Each phase of a small wind generator leaves through a spring-loaded brush in a plastic box. The part wanted here closes the back of that box, supports the spring and joins the brush's braid to the phase lead.

What it meets:
- the box's opening, 12.5 × 8.5 mm;
- a coil spring, 6 mm outside, pressing with 2.9 N in the middle;
- the brush's braid, 2 mm thick, which comes out through the spring and is soldered;
- two M4 threaded inserts, 24 mm apart across the box, their faces level. One screw also clamps the lead's ring lug.

Boxes stand 12 mm apart, and live parts must keep 3 mm between them. The current is 12.4 A at rating, 30 A in steady braking and 50 A for a few seconds. The housing is vented, so the air can be damp. A turbine has three, which makes 60,000 a year.

A flat strip can be lid, spring seat and conductor at once. At 60,000 a year it is stamped from 1 mm brass C260, which conducts, solders easily and is stiff enough for the spring. Tin keeps the lug's contact face and the solder joint sound in damp air.

The width follows from the pitch: 12 mm less the 3 mm gap leaves 9 mm, which still covers the 8.5 mm opening. The ends are round about the screws, and the length is 24 + 9 = 33 mm.

A 2.1 mm hole in the middle takes the braid. Two 4.3 mm holes take the screws.

Between braid and lug the section is 9 mm², or 3.3 A/mm² at 30 A. The spring bends the strip with 2.9 N × 24 mm / 4 = 17 N·mm. At the middle hole, where 6.9 mm of width is left, that is 15 MPa, so 1 mm is thick enough.

The model, in FreeCAD:

```python
"""Brush terminal. Shuts a brush box and seats its spring; the shunt is soldered in the middle hole"""

import FreeCAD as App
import Part
from FreeCAD import Vector

RING_W = 9
TERMINAL_T = 1
TERMINAL_PITCH = 24
TERMINAL_HOLE = 4.3
SHUNT_HOLE = 2.1

x = TERMINAL_PITCH / 2
r = RING_W / 2
outline = Part.Wire([
    Part.LineSegment(Vector(-x, -r, 0), Vector(x, -r, 0)).toShape(),
    Part.Arc(Vector(x, -r, 0), Vector(x + r, 0, 0), Vector(x, r, 0)).toShape(),
    Part.LineSegment(Vector(x, r, 0), Vector(-x, r, 0)).toShape(),
    Part.Arc(Vector(-x, r, 0), Vector(-x - r, 0, 0), Vector(-x, -r, 0)).toShape(),
])
terminal = Part.Face(outline).extrude(Vector(0, 0, TERMINAL_T))

terminal = terminal.cut(Part.makeCylinder(SHUNT_HOLE / 2, TERMINAL_T))
for hole_x in (-x, x):
    terminal = terminal.cut(Part.makeCylinder(TERMINAL_HOLE / 2, TERMINAL_T, Vector(hole_x, 0, 0)))

result = terminal
Part.show(result)
```
